A sheet-steel machine column, 450 mm wide and 282 mm deep, needs its top closed; the closure also carries an emergency stop button for a standard 22 mm hole. Take as datum the middle of the rear wall's outer face at the finished top level, with x to the right as seen from the door and y toward the door. The rear wall is 1.9 mm thick and has two 5.5 mm holes at x ±150, 15 mm down. The column's rim lies 1.9 mm below the datum and is level to y = 199, then falls 65.8 mm to the front at y = 282, where both corners are cut off 20 × 20 mm. Two spacers with M5 threads stand inside at x ±195, y = 180, their tops 1.9 mm below the datum; an M6 screw from below holds each. The button sits at x = 185, y = 65 and gets struck with the palm. The room is dry, people see and touch this surface daily, and 60 are needed a year.

The piece has to follow a level rim and a slope, and hold a button that people hit. One blank of 1.9 mm DC01, laser cut, bent and powder coated, does this without welds or tooling at 60 a year.

One bend makes the slope, 65 mm down over 82 mm. The low corners are cut to match the column's 20 mm chamfers. At the rear a 25 mm flange, 400 mm long, is set in by 1.9 mm so that it lies against the inside of the wall. It takes two M4 clinch nuts at x ±150, and the screws come through the wall from outside.

The front is held by two studs pressed into 5 mm holes over the spacers, so no screw shows on top. The spacers also stand under the sheet and take part of the load when someone leans on it. The button gets a 22.5 mm hole on the flat part. Cut edges are broken by 0.3 mm because hands meet them.

The part in build123d (millimetres):

```python
"""Far cap. The origin lies 1250 below the brief's datum, z points up, and y runs away from the door, so the brief's y is negative here."""

import math
from build123d import *

X, Y, Z = Vector(1, 0, 0), Vector(0, 1, 0), Vector(0, 0, 1)
CUT, LOW = Mode.SUBTRACT, (Align.CENTER, Align.CENTER, Align.MIN)


def grid(xs, ys, zs):
    """A hole pattern: every x with every y and every z."""
    xs, ys, zs = [v if isinstance(v, (tuple, list)) else [v] for v in (xs, ys, zs)]
    return [Vector(x, y, z) for x in xs for y in ys for z in zs]


def pair(half, middle=0):
    return (middle - half, middle + half)


def shifted(points, by):
    return [Vector(p) + by for p in points]


WALL = 1.9
EDGE_BREAK, BROKEN_HOLE = 0.3, 40  # blanks too large to tumble are brushed: outline, openings and holes over this size
CLINCH_HOLE = 5.4
COLUMN_W = 450
COLUMN_D = 282
COLUMN_H = 1250
HALF = COLUMN_W / 2
CHAMFER = 20
SLOPE_RUN = 82
SLOPE_DROP = 65
SLOPE_L = math.hypot(SLOPE_RUN, SLOPE_DROP)
SLOPE = Plane((0, SLOPE_RUN / 2 - COLUMN_D, COLUMN_H - SLOPE_DROP / 2), X, (0, -SLOPE_DROP, SLOPE_RUN))
CAP_SCREWS, CAP_TIES = grid(pair(150), 0, COLUMN_H - 15), grid(pair(195), -180, 0)
PANEL_HOLE = 22.5  # IEC 60947-5-1, D22
FAR_STOP_AT = (185, -65, COLUMN_H)


def slab(xs, ys, zs, mode=Mode.ADD):
    with Locations((min(xs), min(ys), min(zs))):
        Box(*[abs(a - b) for a, b in (xs, ys, zs)], align=Align.MIN, mode=mode)


def bosses(d, points, way, length, mode=Mode.ADD):
    with Locations(*[Plane(p, z_dir=way) for p in points]):
        Cylinder(d / 2, length, align=LOW, mode=mode)


def drilled(d, points, way, depth):
    bosses(d, points, way, depth, CUT)


def prism(plane, corners, amount, mode=Mode.ADD):
    """Extrudes an outline along the plane's normal; a third number rounds that corner."""
    with BuildSketch(plane) as outline:
        with BuildLine():
            Polyline(*[c[:2] for c in corners], close=True)
        make_face()
        for x, y, radius in [c for c in corners if len(c) == 3]:
            fillet(outline.vertices().sort_by_distance((x, y, 0))[0], radius)
    extrude(outline.sketch, amount, dir=plane.z_dir, mode=mode)


def at_x(x):
    """Sketch in (y, z), extrude toward +x."""
    return Plane.YZ.offset(x)


def folded(plane, line, t, length):
    """Sheet along a line of corners, its thickness to the left, each bend at an inside radius of t."""
    line = [Vector(p) for p in line]
    ways = [(b - a).normalized() for a, b in zip(line, line[1:])]
    right, left = [], []
    for p, before, after in zip(line, ways[:1] + ways, ways + ways[-1:]):
        q = p + Z.cross(before + after) * (t / (1 + before.dot(after)))
        turn = before.cross(after).Z
        radii = [(), ()] if abs(turn) < 1e-6 else [(2 * t,), (t,)] if turn > 0 else [(t,), (2 * t,)]
        right.append((p.X, p.Y, *radii[0]))
        left.append((q.X, q.Y, *radii[1]))
    prism(plane, right + left[::-1], length)


def flange(corner, back, out, length, leg, t, relief=True):
    """A square flange at the middle of an outside corner; back runs into the wall that carries it."""
    plane = Plane(corner, back, back.cross(out))
    if relief:
        prism(plane.offset(-length / 2 - t), [(-1, 0), (2.5 * t, 0), (2.5 * t, t), (-1, t)], length + 2 * t, CUT)
    folded(plane.offset(-length / 2), [(0, leg), (0, 0), (3 * t, 0)], t, length)


def break_edges(sheet, t, size, holes_over=BROKEN_HOLE):
    """Chamfers the cut edges on both faces of a sheet or plate of thickness t; a size of 0 leaves it as cut."""
    if not size:
        return
    normals = {}
    for face in sheet.faces().filter_by(GeomType.CONE, reverse=True):
        for edge in face.edges():
            normals.setdefault(edge, []).append(face.normal_at(edge @ 0.5))
    square = [edge for edge, sides in normals.items() if sides[0].dot(sides[-1]) < 0.5]
    chamfer([edge for edge in square if (2 * edge.radius > holes_over if edge.is_closed else abs(edge.length - t) > 0.001)], size)


def cap_blank():
    with BuildPart() as cap:
        folded(at_x(-HALF), [(0, COLUMN_H), (SLOPE_RUN - COLUMN_D, COLUMN_H), (-COLUMN_D, COLUMN_H - SLOPE_DROP)], WALL, COLUMN_W)
        edge = -SLOPE_L / 2
        for s in (-1, 1):
            prism(SLOPE, [(s * HALF, edge), (s * (HALF - CHAMFER), edge), (s * HALF, edge + CHAMFER * SLOPE_L / SLOPE_RUN)], -WALL, CUT)
        slab(pair(200 + WALL), (0, -WALL), (COLUMN_H - WALL, COLUMN_H), CUT)
        flange((0, -WALL, COLUMN_H), -Y, -Z, 400, 25, WALL)
        drilled(CLINCH_HOLE, CAP_SCREWS, -Y, 2 * WALL)
        drilled(5, shifted(CAP_TIES, Z * COLUMN_H), -Z, WALL)
    return cap.part


edge = EDGE_BREAK

with BuildPart() as cap:
    add(cap_blank())
    drilled(PANEL_HOLE, [FAR_STOP_AT], -Z, WALL)
    break_edges(cap, WALL, edge)

result = cap.part
```
